This piece insulates the end of a servo motor's stator from its coils; the same piece goes on both ends, so we need 20,000 a year. z = 0 is the stack's end face.

The stack has a 70 bore and twelve teeth 9.5 wide, the first at 0°. Radial slots 2.6 wide and 3.4 long lie at radius 50.5, at 0, 150 and 210°. Slot insulation stands out 3.2 and reaches radius 47.5. The housing round you is 105 inside.

Each tooth's coil lies between radius 37 and 46.5, up to z = 9, and pushes toward the axis with about 70 N. Its two ends go to pins of 1.2 mm with a knurled foot, 49.9 out along the tooth and 3 to either side. A circuit board rests at z = 12; its 2.0 mm locating holes are at radius 50.3, at 15, 135 and 285°. The pins are soldered, and the stator later sees 180 °C.

Soldering and 180 °C rule out ordinary plastics, and the thin walls need stiffness. PPS with 40% glass gives both, and moulding forms every detail in one shot.

Each tooth gets a saddle 3.5 high with 1 mm rounded edges, so the wire bends gently. At its inner end a horn 7.1 wide and 1.6 thick holds the coil. With 70 N halfway up its 5.5 mm, it sees 70 x 2.75 / 3.0 = 64 MPa, well within the material while the coil is wound. The outer wall starts at radius 47.9, clear of the slot insulation by 0.4, and is 8.5 high.

Twenty-four bosses on that wall hold the pins' knurled feet in holes of 1.19, a press fit. Three pillars reach z = 12, and their 1.8 mm tips lead the board onto the pins. Three 2.5 mm pegs enter the stack's slots, which absorb the shrinkage; their uneven angles allow one position only. The outer wall, horns, bosses and pillars have draft along z.

The part in FreeCAD (millimetres):

```python
"""Coil former. Moulded end insulator: a saddle, a horn and two terminal bosses on each tooth, and pillars for the ring board. z = 0 lies on the stack."""

import FreeCAD as App
import Part
from FreeCAD import Vector
from math import cos, radians, sin, tan

SLOTS = 12
STATOR_BORE = 70
TOOTH = 9.5
HALF_PITCH = 180 / SLOTS
PEG_ANGLES, PEG_R, PEG, PEG_L = (0, 150, 210), 50.5, 2.5, 3  # uneven, so that a former fits one way only
FORMER, FORMER_T, FORMER_RIM_T, FORMER_WALL_R, FORMER_WALL, FORMER_WALL_H, FORMER_H = 104, 3.5, 2, 47.9, 1.8, 8.5, 12
PILLAR_ANGLES, PILLAR_R, PILLAR, PILLAR_PIN, PILLAR_PIN_L = (15, 135, 285), 50.3, 3.3, 1.8, 5  # their pins lead the ring board onto the terminals
TERMINAL_AT = (49.9, 3)
TERMINAL = 1.2
TERMINAL_BOSS = 3.4
TERMINAL_PRESS = 0.01
COIL_FROM = 37
COIL_HEAD = 9


def polar(r, angle):
    return r * cos(radians(angle)), r * sin(radians(angle))


def turned_point(point, angle):
    x, y = point
    return x * cos(radians(angle)) - y * sin(radians(angle)), x * sin(radians(angle)) + y * cos(radians(angle))


COIL_ENDS = [(TERMINAL_AT[0], -TERMINAL_AT[1]), TERMINAL_AT]
TEETH = [2 * HALF_PITCH * k for k in range(SLOTS)]
TERMINALS = [turned_point(end, tooth) for tooth in TEETH for end in COIL_ENDS]
PEGS, PILLARS = [polar(PEG_R, a) for a in PEG_ANGLES], [polar(PILLAR_R, a) for a in PILLAR_ANGLES]


def polygon_face(points):
    return Part.Face(Part.makePolygon(points + points[:1]))


def half_section(*loop):
    """A section (r, z) to revolve about Z."""
    return polygon_face([Vector(r, 0, z) for r, z in loop])


def slope(length, angle):
    return length * tan(radians(angle))


def drafted(x0, x1, width, z0, z1, angle):
    """A rectangle at z0, drawn to z1 and narrowing by the draft angle."""
    wires = []
    for z, inset in ((z0, 0), (z1, slope(abs(z1 - z0), angle))):
        a, b, y = x0 + inset, x1 - inset, width / 2 - inset
        wires.append(Part.makePolygon([Vector(a, -y, z), Vector(b, -y, z), Vector(b, y, z), Vector(a, y, z), Vector(a, -y, z)]))
    return Part.makeLoft(wires, True, True)


def cone(point, d, z0, z1, angle):
    """A moulded boss, pillar or peg: d at z0, narrowing toward z1."""
    length = abs(z1 - z0)
    return Part.makeCone(d / 2, d / 2 - slope(length, angle), length, Vector(*point, z0), Vector(0, 0, 1 if z1 > z0 else -1))


inner = STATOR_BORE / 2 + 0.3

saddle = polygon_face([
    Vector(inner, -TOOTH / 2, 0),
    Vector(inner, TOOTH / 2, 0),
    Vector(inner, TOOTH / 2 - 0.1, FORMER_T),
    Vector(inner, 0.1 - TOOTH / 2, FORMER_T),
])
tooth = saddle.extrude(Vector(FORMER_WALL_R - inner + 0.5, 0, 0))
top_edges = [e for e in tooth.Edges if e.CenterOfMass.z > FORMER_T - 0.01 and e.BoundBox.XLength > 1]
tooth = tooth.makeFillet(1, top_edges)
horn = drafted(inner, COIL_FROM - 0.1, TOOTH - 2.4, FORMER_T, COIL_HEAD, 1)

lean = slope(FORMER_WALL_H, 1)
former = half_section(
    (FORMER_WALL_R, 0), (FORMER / 2, 0), (FORMER / 2 - 0.05, FORMER_RIM_T), (FORMER_WALL_R + FORMER_WALL + 0.2, FORMER_RIM_T),
    (FORMER_WALL_R + FORMER_WALL, FORMER_WALL_H), (FORMER_WALL_R + lean, FORMER_WALL_H),
).revolve(Vector(0, 0, 0), Vector(0, 0, 1), 360)

parts = []
for angle in TEETH:
    parts += [s.rotated(Vector(0, 0, 0), Vector(0, 0, 1), angle) for s in (tooth, horn)]
parts += [cone(p, TERMINAL_BOSS, FORMER_RIM_T, FORMER_WALL_H, 1) for p in TERMINALS]
for p in PILLARS:
    parts.append(cone(p, PILLAR, 0, FORMER_H, 1))
    parts.append(cone(p, PILLAR_PIN, FORMER_H, FORMER_H + PILLAR_PIN_L, 3))
parts += [cone(p, PEG, 0, -PEG_L, 1) for p in PEGS]
former = former.multiFuse(parts).removeSplitter()

holes = [Part.makeCylinder((TERMINAL - TERMINAL_PRESS) / 2, FORMER_WALL_H - FORMER_T + 1, Vector(x, y, FORMER_T)) for x, y in TERMINALS]
former = former.cut(Part.makeCompound(holes))

result = former
Part.show(result)
```
